This closes a small servo motor's front, carries its main bearing and bolts it to a machine. Datum: mounting face and shaft axis, seen from behind.

- Machine: four M5 screws on a 47.14 mm square, 50 mm pilot bore, 2 mm deep.
- Bearing 10 × 26 × 8, from 2 to 10 mm, backed by a 26 mm bore circlip. A 36 × 2 mm plate with a 25.9 mm pilot clamps its front by three M2 screws on a 30 mm circle, one straight down; it mustn't stand proud.
- Stator: 56 mm square, face at 19 mm. M3 × 40 tie screws at (24.1, 15.2) and every 90°; 3 mm dowels at ±(15.2, 24.1).
- Coils reach 5.2 mm ahead, their 49.2 mm insulator 4 mm.
- 123 N radial at the bearing, 144 N pull, 0.6 N m.
- Heat leaves through the mounting face; 90 °C.
- 10,000 a year.

The part joins three precise fits to a heat path, in a shape full of pockets. At 10,000 a year that suits a die casting in A380, machined only where it mates, with 0.4 mm of stock there. In the bearing seat the cores' taper makes that 0.2 mm a side at the ends and 0.6 mm at the middle.

The flange is 5.8 mm thick. Behind it the body follows the stator's square, with fluted corners that leave way for the mounting screws. A tapered room, 50 mm across at its mouth, clears the coil ends and leaves 3 mm of wall at the flats.

The bearing sits in a hub that rises inside this room. Its 26 mm seat goes right through, so it can be bored from the stator's side together with the dowel holes; that keeps rotor and stator concentric. The circlip's groove leaves about 2 mm of hub round it.

The 49.98 mm collar is 1.6 mm high. A recess 2.2 mm deep takes the 2 mm retaining plate flush, with 0.2 mm left under its rim, so the plate clamps the bearing and not the casting. Recesses 3.2 mm deep keep the tie-screw heads below the mounting face.

The model, in CadQuery:

```python
"""Front shield."""

from math import cos, radians, sin, tan
import cadquery as cq

WIDTH = 57.2
STOCK = 0.4  # on cast faces that are machined
DRAFT, CORE_DRAFT = 1, 3
PITCH = {2: 0.4, 2.5: 0.45, 3: 0.5, 4: 0.7}
CLEAR = {2: 2.4, 2.5: 2.7, 3: 3.4, 4: 4.3}
DRILL_POINT = 140
LEAD_IN = 0.4
STATOR_AT = 19
FLANGE_T, FLANGE_R = 5.8, 4.5
MOUNT_PITCH, MOUNT_D = 47.14, 5.2  # NEMA 23 hole square
COLLAR_D, COLLAR_H = 49.98, 1.6  # centring collar 50 h8
MOTOR_W, FLUTE_AT, FLUTE_R, FLUTE_EDGE_R = 56, 19, 4.5, 2
TIE_A, TIE_B = 15.2, 24.1
TIE_HOLES = [(-TIE_A, TIE_B), (-TIE_B, -TIE_A), (TIE_A, -TIE_B), (TIE_B, TIE_A)]
TIE_SINK_D, TIE_SINK = 6, 3.2
DOWEL_HOLES = [(TIE_A, TIE_B), (-TIE_A, -TIE_B)]
DOWEL_D = 3
FRONT_DOWEL_DEPTH = 5
REAM_STOCK, REAM_ROOM = 0.2, 1
WINDING_ROOM_D, FRONT_WEB = 50, 4.5
FRONT_HUB_D, FRONT_HUB_TO, RETAINER_BOSS_TO = 32, 13.5, 9.5
RETAINER_T = 2
RETAINER_SEAT_D = 36.3
RETAINER_SCREW_R = 15
RETAINER_BOSS_D = 6
RETAINER_THREAD = 5
RETAINER_GAP = 0.2  # under its rim, so that it clamps the narrowest bearing too
RETAINER_FLOOR = RETAINER_T + RETAINER_GAP - COLLAR_H
RETAINER_HOLES = [(RETAINER_SCREW_R * cos(radians(a)), RETAINER_SCREW_R * sin(radians(a))) for a in (30, 150, 270)]
FRONT_BEARING, FRONT_BEARING_AT = (10, 26, 8, 15.1), 2  # 6000
BORE_GROOVE_D, BORE_GROOVE_W, BORE_CLIP_T = 27.2, 1.3, 1.2  # DIN 472, bore of 26
BORE_CLIP_AT = FRONT_BEARING_AT + FRONT_BEARING[2]
BORE_GROOVE_AT = BORE_CLIP_AT + BORE_CLIP_T - BORE_GROOVE_W


def slope(length, angle=DRAFT):
    return length * tan(radians(angle))


def drafted(sketch, start, end, angle=DRAFT):
    """The sketch at height start, narrowing toward height end."""
    return cq.Workplane("XY", origin=(0, 0, start)).placeSketch(sketch).extrude(end - start, taper=angle)


def turned(*profile):
    """A solid of revolution about z through (radius, z) points."""
    return cq.Workplane("XZ").polyline(profile).close().revolve(360, (0, 0, 0), (0, 1, 0))


def pin(d, start, end, angle=CORE_DRAFT):
    """A round boss or core, d across at height start, narrowing toward height end."""
    return turned((0, start), (d / 2, start), (d / 2 - slope(abs(end - start), angle), end), (0, end))


def blind_hole(d, depth, drill, room):
    """A hole down from z = 0: d to depth, then the drill's size for room, then its point."""
    floor = -depth - room
    return turned((0, 0), (d / 2, 0), (d / 2, -depth), (drill / 2, -depth), (drill / 2, floor), (0, floor - point(drill)))


def point(drill):
    return drill / 2 / tan(radians(DRILL_POINT / 2))


def tapped_hole(d, depth):
    return blind_hole(d, depth, d - PITCH[d], 3 * PITCH[d])


def dowel_hole(depth):
    return blind_hole(DOWEL_D, depth, DOWEL_D - REAM_STOCK, REAM_ROOM)


def bore(d, mouth, floor):
    """A seat from height mouth to height floor, with its lead-in."""
    way = 1 if floor > mouth else -1
    return turned((0, mouth), (d / 2 + LEAD_IN, mouth), (d / 2, mouth + way * LEAD_IN), (d / 2, floor), (0, floor))


def motor_outline(grow=0):
    """The motor's square, fluted at the corners for the mounting screws."""
    half, flute = MOTOR_W / 2 + grow, FLUTE_AT + grow
    inner = cq.selectors.BoxSelector((-flute - 1, -flute - 1, -1), (flute + 1, flute + 1, 1))
    return (
        cq.Sketch()
        .rect(2 * half, 2 * flute)
        .rect(2 * flute, 2 * half)
        .clean()
        .vertices(">X or <X or >Y or <Y")
        .fillet(FLUTE_EDGE_R + grow)
        .reset()
        .vertices(inner)
        .fillet(FLUTE_R - grow)
        .reset()
    )


def front_shield_casting():
    seat = FRONT_BEARING[1] - STOCK
    flange = cq.Sketch().rect(WIDTH, WIDTH).vertices().fillet(FLANGE_R).reset()
    casting = (
        drafted(flange, FLANGE_T, -STOCK, 2 * DRAFT)
        .union(drafted(motor_outline(slope(STATOR_AT - FLANGE_T)), FLANGE_T, STATOR_AT + STOCK))
        .union(pin(COLLAR_D + 2 * STOCK, -STOCK, -COLLAR_H))
        # room for the coil ends, round the bearing hub
        .cut(pin(WINDING_ROOM_D, STATOR_AT + STOCK, FRONT_WEB, 2.5))
        .union(pin(FRONT_HUB_D, FRONT_WEB, FRONT_HUB_TO))
    )
    room = WINDING_ROOM_D / 2
    casting = casting.edges(
        cq.selectors.BoxSelector((-room, -room, FRONT_WEB - 0.1), (room, room, FRONT_WEB + 0.1), boundingbox=True)
    ).fillet(1.2)
    for x, y in RETAINER_HOLES:
        casting = casting.union(pin(RETAINER_BOSS_D, FRONT_WEB, RETAINER_BOSS_TO).translate((x, y, 0)))
    # cored recess and bearing seat
    return (
        casting.cut(pin(RETAINER_SEAT_D - 2 * STOCK, -COLLAR_H, RETAINER_FLOOR - STOCK, 2 * CORE_DRAFT))
        .cut(pin(seat, RETAINER_FLOOR - STOCK, FLANGE_T))
        .cut(pin(seat, FRONT_HUB_TO, FLANGE_T))
    )


part = (
    front_shield_casting()
    # flange face, collar and stator face
    .intersect(turned((0, -COLLAR_H), (COLLAR_D / 2 - LEAD_IN, -COLLAR_H), (COLLAR_D / 2, LEAD_IN - COLLAR_H),
                      (COLLAR_D / 2, 0), (WIDTH, 0), (WIDTH, STATOR_AT), (0, STATOR_AT)))
    .cut(pin(RETAINER_SEAT_D, -COLLAR_H, RETAINER_FLOOR, 0))
    # the seat goes through, so that it is bored from the stator's side together with the dowel holes
    .cut(bore(FRONT_BEARING[1], RETAINER_FLOOR, FRONT_HUB_TO))
    .cut(pin(BORE_GROOVE_D, BORE_GROOVE_AT, BORE_GROOVE_AT + BORE_GROOVE_W, 0))
    .cut(cq.Workplane("XY").rarray(MOUNT_PITCH, MOUNT_PITCH, 2, 2).circle(MOUNT_D / 2).extrude(STATOR_AT))
    .cut(cq.Workplane("XY").pushPoints(TIE_HOLES).circle(CLEAR[3] / 2).extrude(STATOR_AT))
    .cut(cq.Workplane("XY").pushPoints(TIE_HOLES).circle(TIE_SINK_D / 2).extrude(TIE_SINK))
)
for x, y in RETAINER_HOLES:
    screw_hole = tapped_hole(2, RETAINER_THREAD).rotate((0, 0, 0), (1, 0, 0), 180)
    part = part.cut(screw_hole.translate((x, y, RETAINER_FLOOR)))
for x, y in DOWEL_HOLES:
    part = part.cut(dowel_hole(FRONT_DOWEL_DEPTH).translate((x, y, STATOR_AT)))

result = part
```
